The tail of a small robot's welded hull needs an end wall through which a battery drawer of about 23 kg slides out. Measured from the hull's centre plane and the floor's top face, the side walls' inner faces lie at ±180 mm and end 191 mm up; the drawer is 203 mm wide and runs on the floor, and its connector reaches 190 mm; its door takes M5 screws at ±124 mm, 18 and 163 mm up; a cover above leaves room to 208 mm between ±122 mm. A 3 mm thick, 20 mm high stay on the door passes through at -118 mm, 103 mm up, and its hook, 8 mm deeper, must catch on the wall to stop the drawer; the robot works in rain, and 25 walls are needed a year.

The wall has to close the hull's end and still leave nearly all of its middle open. I cut it by laser from 5 mm 5052, which welds to floor and sides and takes pressed-in M5 nuts, so the holes at the four screw places are 6.4 mm.

The opening is 206 mm wide, 1.5 mm more than the drawer on each side, and 195 mm high, 5 mm above the connector. It is open at the bottom, where the floor closes it. Since it rises above the side walls, a raised header 240 mm wide carries a 12 mm strip across the top and ties the two halves together.

The stay's slot is 31 mm high, so that the 28 mm of stay and hook can pass when lifted. Once the stay drops, its hook overlaps the slot's lower edge by 7 mm. A web of 10.5 mm remains between slot and opening.

The model, in CadQuery:

```python
"""Rear wall, drawn as seen from inside the hull. y counts from the ground; the floor's top face lies at y = 137."""

import cadquery as cq

CLINCH_HOLE = {4: 5.4, 5: 6.4, 6: 8.7}
SHEET = 3
PLATE = 5
HULL_HALF = 185
BELLY_Z = 134
DECK_Z = 331
WALL_X, FLOOR_Z, EDGE_Z = HULL_HALF - PLATE, BELLY_Z + SHEET, DECK_Z - SHEET
DOOR_HALF, DOOR_TOP, HEADER_HALF, HEADER_TOP = 103, 332, 120, 344
DOOR_SCREWS = [(x, z) for x in (-124, 124) for z in (155, 300)]
STAY_X = -118
STAY_Z = 240
STAY_H = 20
STAY_HOOK = 8


def panel(x0, x1, y0, y1, radius=0):
    """A rectangular plate, by its edges."""
    plate = cq.Workplane("XY").center((x0 + x1) / 2, (y0 + y1) / 2).rect(x1 - x0, y1 - y0).extrude(PLATE)
    return plate.edges("|Z").fillet(radius) if radius else plate


def stay_slot():
    """The way for the drawer's stay, high enough for its hook."""
    return panel(STAY_X - SHEET, STAY_X + 1.5 * SHEET, STAY_Z - STAY_H / 2 - 1, STAY_Z + STAY_H / 2 + STAY_HOOK + 2, 1)


screw_holes = cq.Workplane("XY").pushPoints(DOOR_SCREWS).circle(CLINCH_HOLE[5] / 2).extrude(PLATE)

wall = (
    panel(-WALL_X, WALL_X, FLOOR_Z, EDGE_Z)
    .union(panel(-HEADER_HALF, HEADER_HALF, EDGE_Z - 10, HEADER_TOP, 4))
    .cut(panel(-DOOR_HALF, DOOR_HALF, 0, DOOR_TOP, 4))  # the batteries slide out here
    .cut(screw_holes)
    .cut(stay_slot())
)

result = wall
```
